Two identical double gears form the middle of a small robot's reducer, each free on a fixed 2 mm steel pin. Heights are from the lower bearing face.
- Driven by a 12-tooth pinion whose teeth cover 2.6 to 5.4 mm.
- Drives a 38-tooth wheel, 2 mm thick, between 0.5 and 2.6 mm.
- All teeth: module 0.5, 20°, centres 12.5 mm; profile shift +0.3 on pinions, −0.3 on wheels.
- Bearing faces: 4.8 mm across below, 4.6 mm above, 5.35 mm apart.
- Another wheel passes 0.5 mm over the top face of one gear.
- Worst load: 54 mN m on the driven wheel, motor stalled. Top speed 2,370 rpm.
- Greased for life; 100,000 a year.

Centres of 12.5 mm at module 0.5 make 50 teeth a pair, so the large row has 38 and the small one 12. Both rows and the bore are moulded in one piece, which keeps them true to each other and saves a joint.

Acetal runs well on a steel pin without a bush. The two clusters also mesh with each other, acetal on acetal, so the grease matters. The bore is 2.12 mm.

The small row is 3 mm long, to cover the 2 mm wheel with some offset; the large row is 2 mm thick. The whole is 5 mm long, with 0.35 mm of end play. At stall the tooth force is 54 / 9.5 = 5.7 N. With a form factor of 0.25 the small tooth sees 5.7 / (2 x 0.5 x 0.25) = 23 MPa, well under acetal's strength.

The gate sits in a well 0.6 mm deep in the top face, outside the bearing face, so its stub can't touch the wheel that passes above.

The part in CadQuery (millimetres):

```python
"""Cluster gear."""

import math
import cadquery as cq

GATE_WELL_D, GATE_WELL_DEEP = 2.4, 0.6  # a gate on a face that runs past its neighbour is sunk, so that its vestige stays under that face
GATE_WELL_DRAFT = 10
SHAFT_D = 2
RUN_FIT = 0.12
RUN_BORE = SHAFT_D + RUN_FIT
LEAD = 0.3
MODULE = 0.5
SMALL_TEETH = 12
LARGE_TEETH = 38
SHIFT = 0.3
BACKLASH = 0.1
CLUSTER_PINION_L = 3
GEAR_T = 2
CLUSTER_GATE = (3.5, 0)


def gate_well(place, face):
    """A well for a pin gate, sunk into the upward end face at this height."""
    r = GATE_WELL_D / 2
    end_r = r - GATE_WELL_DEEP * math.tan(math.radians(GATE_WELL_DRAFT))
    return cq.Workplane(obj=cq.Solid.makeCone(r, end_r, GATE_WELL_DEEP, cq.Vector(*place, face), cq.Vector(0, 0, -1)))


def involute(angle):
    return math.tan(angle) - angle


def half_tooth(teeth, shift, r, backlash):
    """Half the angle that a 20 degree involute tooth fills at radius r."""
    pressure, pitch_r = math.radians(20), MODULE * teeth / 2
    thick = MODULE * (math.pi / 2 + 2 * shift * math.tan(pressure)) - backlash
    return thick / (2 * pitch_r) + involute(pressure) - involute(math.acos(min(pitch_r * math.cos(pressure) / r, 1)))


def gear_outline(teeth, z=0):
    """A wheel has a tooth on the y axis, a pinion a gap."""
    shift, start = (SHIFT, math.pi / teeth) if teeth == SMALL_TEETH else (-SHIFT, math.pi / 2)
    tip, root = (MODULE * (teeth / 2 + shift + height) for height in (1, -1.25))
    radii = [root + (tip - root) * share for share in (0, 0.15, 0.3, 0.5, 0.75, 1)]
    flanks = []
    for k in range(teeth):
        for side, order in ((-1, radii), (1, radii[::-1])):
            angles = [start + 2 * math.pi * k / teeth + side * half_tooth(teeth, shift, r, BACKLASH / 2) for r in order]
            flanks.append([(r * math.cos(a), r * math.sin(a)) for r, a in zip(order, angles)])
    outline = cq.Workplane("XY", origin=(0, 0, z)).moveTo(*flanks[0][0])
    for flank, following in zip(flanks, flanks[1:] + flanks[:1]):
        outline = outline.spline(flank[1:], includeCurrent=True).radiusArc(following[0], -math.hypot(*flank[-1]))
    return outline.close()


pinion = gear_outline(SMALL_TEETH).extrude(CLUSTER_PINION_L)
wheel = gear_outline(LARGE_TEETH, CLUSTER_PINION_L).extrude(GEAR_T)

result = (
    pinion.union(wheel)
    .faces("<Z")
    .workplane(origin=(0, 0, 0))
    .cskHole(RUN_BORE, RUN_BORE + 2 * LEAD, 90)
    .cut(gate_well(CLUSTER_GATE, CLUSTER_PINION_L + GEAR_T))
)
```
